A hospital camera cart needs weight low down so that its boom can't tip it, and two identical weights of at least 7 kg each, stacked under its steel deck, supply part of it; that makes 400 a year. Four M10 threads open downward in the deck's underside. Measured from the point midway between the rear two, they lie 35 mm to each side, and 80 mm to each side 120 mm ahead. A cover encloses the pair: it leaves 113 mm to each side, 37 mm behind and 251 mm ahead, narrows from 139 mm ahead to 47 mm a side at its front, and is 116 mm deep.

The weight should fill the cover's plan, because the plates can then be thin, which suits laser cutting and keeps the screws short. It doesn't bring the mass lower: the pair hangs from the deck, so each millimetre of thickness saved lifts its centre by half a millimetre. I follow that plan with about 9 mm of air: 208 mm wide, 270 mm long, with the front corners cut off at a slant.

Steel S235 is dense and cheap, and laser cutting needs no pattern, which a casting would. The area is about 49,000 mm², so 20 mm of thickness gives 49,000 x 20 x 7.85e-6 = 7.7 kg. One person can lift that into place, but the same screws hold both plates, so the pair, 2 x 7.7 = 15.4 kg, must rest on a jack or blocks under the deck while the screws go in or come out.

Four plain 11 mm holes clear the M10 screws, which pass both plates. The outline is symmetric and the holes go straight through, so either face can lie upward. The corners have a 15 mm radius.

CAD program (FreeCAD, mm):

```python
"""Ballast plate."""

import FreeCAD as App
import Part
from FreeCAD import Vector

BALLAST_HALF = [(42, -242), (104, -137), (104, 28)]
BALLAST_R = 15
BALLAST_T = 20
CLEARANCE = {2.5: 2.9, 3: 3.4, 4: 4.5, 5: 5.5, 6: 6.6, 8: 9, 10: 11}
SIDES = (-1, 1)


def whole(half):
    """A symmetric outline from its right half."""
    return [*half, *[(-x, y) for x, y in half[::-1] if x]]


BALLAST_BOLTS = [(s * x, y) for s in SIDES for x, y in ((35, 0), (80, -120))]


def make_ballast_plate():
    points = [Vector(x, y, 0) for x, y in whole(BALLAST_HALF)]
    outline = Part.makePolygon(points + points[:1])
    plate = Part.Face(outline).extrude(Vector(0, 0, BALLAST_T))
    corners = [e for e in plate.Edges if abs(e.CenterOfMass.z - BALLAST_T / 2) < 1e-6]
    plate = plate.makeFillet(BALLAST_R, corners)
    holes = [Part.makeCylinder(CLEARANCE[10] / 2, BALLAST_T + 2, Vector(x, y, -1)) for x, y in BALLAST_BOLTS]
    return plate.cut(holes)


result = make_ballast_plate()
Part.show(result)
```
